Three lids stand side by side on a bench PCR cycler. One handle on each latches it and pulls it open and shut, with one hand and at most 25 N.
- Coordinates (y rearward, z up, mm) start at the cams' axis, mid-width, with the handle flat.
- It drives two cams, whose flat outer faces lie 46.5 mm either side of the middle. A 5 mm crank pin passes through each at (0.7, -8.0). Each has an M3 thread on the axis.
- Turning the cams takes an estimated 1.8 N m at most.
- It swings up 72 degrees. Pins of 5 mm, reaching 44 mm from the middle, stop it: at (-77, 18) when flat, at (25, -18.7) when raised.
- The lid between is 77.4 mm wide. At z 20.5 its front lies at y -88 and leans rearward above.
- Fixed wings of the lid begin at (32, 20.5).
- Handles repeat every 104 mm.
- 20,000 closings, wiped with ethanol; 7,500 a year.

The lid's front sets the length. The hand's limit alone would need only 1,800 / 25 = 72 mm, but the bar has to pass ahead of the lid, at 88 mm. Finger troughs 111 mm from the axis bring 1.8 N m down to 1,800 / 111 = 16 N. They are 3.5 mm deep above and below, and leave 3.5 mm of metal between. The bar's lower edges are rounded to 1 mm: sharp ones would press into the fingers that pull there, and would carry the die's flash. The rounds run back along the rails to the cheeks. The die parts at their top, 1 mm up, and steps down to the rails' underside at the cheeks.

The frame is 101 mm wide, which keeps 3 mm to the next handle. Its rails are solid, 10.5 mm high and nearly 11 mm wide. Gravity die casting in A356 suits such thick sections, since risers can feed them as they shrink.

Below the rails two cheeks are milled flat inside, 3.2 to 4 mm thick, to seat the cams. Countersunk screws keep their heads out of the 3 mm gap. Each crank pin takes 25 x 111 / 2 / 8 = 173 N, or 173 / (5 x 3.5) = 9.9 MPa in its hole.

The cheeks are 47.5 mm deep. A draft of 0.7 degrees would keep 0.2 mm more metal at the bottom, but is too little to leave a gravity die freely. Their outer faces have 1 degree, which leaves 3.2 mm at the bottom and sets the screw heads 0.36 mm inside the frame's width. Their inner faces are cast with 2 degrees, and milling takes off the extra metal, from 1 mm at the bottom to 2.7 mm at the top.

The rails run 27 mm behind the axis, so that they land on the raised stops. Their upper rear corner has a 10 mm radius: a square one would swing at 41 mm and strike the wings, whose nearest edge is at 38 mm.

CAD program (FreeCAD, mm):

```python
"""Handle. z = 0 lies 27 mm below the cams' axis, where the brief's coordinates start."""

from math import cos, radians, sin, tan

import FreeCAD as App
import Part
from FreeCAD import Vector

LID_HALF = 38.7
LID_H = 58
LID_FRONT = -99
SLIP = 0.02
PIVOT_Z = 27
RAIL_Z = 47.5
HANDLE_HALF = 50.5
HANDLE_FRONT = -128
TROUGH_Y, TROUGH_L, RAIL_DIMPLES = -108, 78, [(-45, -50), (45, -50)]
CAM_R = 27
CAM_X = 46.5
CAM_SCREW_X = HANDLE_HALF - 0.36  # flush with the cheek's leaning face
CRANK, PAST_CENTRE, CRANK_PIN = 8, 5, 5
CRANK_AT = (CRANK * sin(radians(PAST_CENTRE)), PIVOT_Z - CRANK * cos(radians(PAST_CENTRE)))
SUNK_HEAD = 6.8


def slope(degrees):
    return tan(radians(degrees))


def outline(half, y0, y1, r0, r1, z, inset=0):
    """A round-cornered outline from y0 to y1, at height z."""
    half, y0, y1 = half - inset, y0 + inset, y1 - inset
    r0, r1 = r0 - inset, r1 - inset
    corners = [
        (half - r0, y0 + r0, r0, 270),
        (half - r1, y1 - r1, r1, 0),
        (r1 - half, y1 - r1, r1, 90),
        (r0 - half, y0 + r0, r0, 180),
    ]
    arcs = [Part.makeCircle(r, Vector(x, y, z), Vector(0, 0, 1), a, a + 90) for x, y, r, a in corners]
    edges = []
    for arc, following in zip(arcs, arcs[1:] + arcs[:1]):
        edges += [arc, Part.makeLine(arc.Vertexes[-1].Point, following.Vertexes[0].Point)]
    return Part.Wire(edges)


def across(points, x0, x1):
    """A side profile of (y, z) or (y, z, corner radius), drawn from x0 to x1."""
    corners = [Vector(x0, p[0], p[1]) for p in points]
    prism = Part.Face(Part.makePolygon(corners + corners[:1])).extrude(Vector(x1 - x0, 0, 0))
    for y, z, r in (p for p in points if len(p) > 2):
        middle = Vector((x0 + x1) / 2, y, z)
        prism = prism.makeFillet(r, [e for e in prism.Edges if e.CenterOfMass.distanceToPoint(middle) < 0.001])
    return prism


def pegs(places, z0, z1, d, draft):
    """Bosses or holes of diameter d at z0, which widen by their draft toward z1."""
    h, way = abs(z1 - z0), Vector(0, 0, z1 - z0)
    return [Part.makeCone(d / 2, d / 2 + h * slope(draft), h, Vector(x, y, z0), way) for x, y in places]


def cross_pegs(places, x0, x1, d):
    """Holes along x at (y, z) places, on both sides."""
    return [Part.makeCylinder(d / 2, x1 - x0, Vector(s * x0, y, z), Vector(s, 0, 0)) for y, z in places for s in (-1, 1)]


machined = True

frame = lambda z: outline(HANDLE_HALF, HANDLE_FRONT, CAM_R + 9, 11, 2, z, inset=(z - RAIL_Z) * slope(1.5))
window = lambda z: outline(LID_HALF + 0.9, LID_FRONT + 9.3, 60, 6, 6, z, inset=(RAIL_Z - z) * slope(1.5))
lean, inner_lean = [(RAIL_Z - PIVOT_Z + CAM_R) * slope(draft) for draft in (1, 2)]  # of the cheeks' outer and cast inner faces

handle = Part.makeLoft([frame(RAIL_Z), frame(LID_H)], True, True)
handle = handle.cut(Part.makeLoft([window(RAIL_Z), window(LID_H)], True, True))
handle = handle.makeFillet(1.5, [e for e in handle.Edges if e.CenterOfMass.z > LID_H - 0.01])
handle = handle.common(across([(-140, 0), (CAM_R + 0.4, 0), (CAM_R + 0.4, RAIL_Z), (CAM_R, LID_H + 0.01, 10), (-140, LID_H + 0.01)], -60, 60))

# the lower edges are rounded from the front bar back to the cheeks
ahead = across([(-140, 0), (-CAM_R - 0.4, 0), (-CAM_R - 0.4, LID_H + 1), (-140, LID_H + 1)], -60, 60)
bar = handle.common(ahead)
bar = bar.makeFillet(1, [e for e in bar.Edges if e.CenterOfMass.z < RAIL_Z + 0.01 and e.CenterOfMass.y < -CAM_R - 0.5])
handle = handle.cut(ahead).fuse(bar)

for z, way in ((LID_H, 1), (RAIL_Z, -1)):  # finger troughs
    length = TROUGH_L + 7
    trough = Part.makeCylinder(12, length, Vector(-way * length / 2, TROUGH_Y, z + way * 8.5), Vector(way, 0, 0))
    trough = trough.makeFillet(11.5, [e for e in trough.Edges if isinstance(e.Curve, Part.Circle)])
    handle = handle.cut(trough)

low = PIVOT_Z - CAM_R
back, front = Vector(40, CAM_R, PIVOT_Z), Vector(40, -CAM_R, PIVOT_Z)
cheek_side = Part.Wire([
    Part.Arc(front, Vector(40, 0, low), back).toShape(),
    *Part.makePolygon([back, Vector(40, CAM_R + 0.4, RAIL_Z), Vector(40, -CAM_R - 0.4, RAIL_Z), front]).Edges,
])
cheek = Part.Face(cheek_side).extrude(Vector(12, 0, 0))
cheek_end = Part.makePolygon([
    Vector(CAM_X - 1, -40, low),
    Vector(HANDLE_HALF - lean, -40, low),
    Vector(HANDLE_HALF, -40, RAIL_Z),
    Vector(CAM_X - 1 - inner_lean, -40, RAIL_Z),
    Vector(CAM_X - 1, -40, low),
])
cheek = cheek.common(Part.Face(cheek_end).extrude(Vector(0, 80, 0)))
handle = handle.fuse([cheek, cheek.mirror(Vector(0, 0, 0), Vector(1, 0, 0))]).removeSplitter()

handle = handle.cut(pegs(RAIL_DIMPLES, RAIL_Z + 3, RAIL_Z, 2.8, 3))
if machined:
    handle = handle.cut(Part.makeBox(2 * CAM_X, 80, 60, Vector(-CAM_X, -40, RAIL_Z - 60)))
    handle = handle.cut(cross_pegs([CRANK_AT], 40, 60, CRANK_PIN + SLIP))
    # countersunk screw holes, as (x, radius)
    head = SUNK_HEAD / 2
    profile = [
        (CAM_SCREW_X + 6, 0),
        (CAM_SCREW_X + 6, head),
        (CAM_SCREW_X, head),
        (CAM_SCREW_X - (head - 1.7), 1.7),
        (CAM_SCREW_X - 6, 1.7),
        (CAM_SCREW_X - 6, 0),
        (CAM_SCREW_X + 6, 0),
    ]
    for s in (-1, 1):
        half_section = Part.Face(Part.makePolygon([Vector(s * x, 0, PIVOT_Z - r) for x, r in profile]))
        handle = handle.cut(half_section.revolve(Vector(0, 0, PIVOT_Z), Vector(1, 0, 0), 360))

result = handle.removeSplitter()
Part.show(result)
```
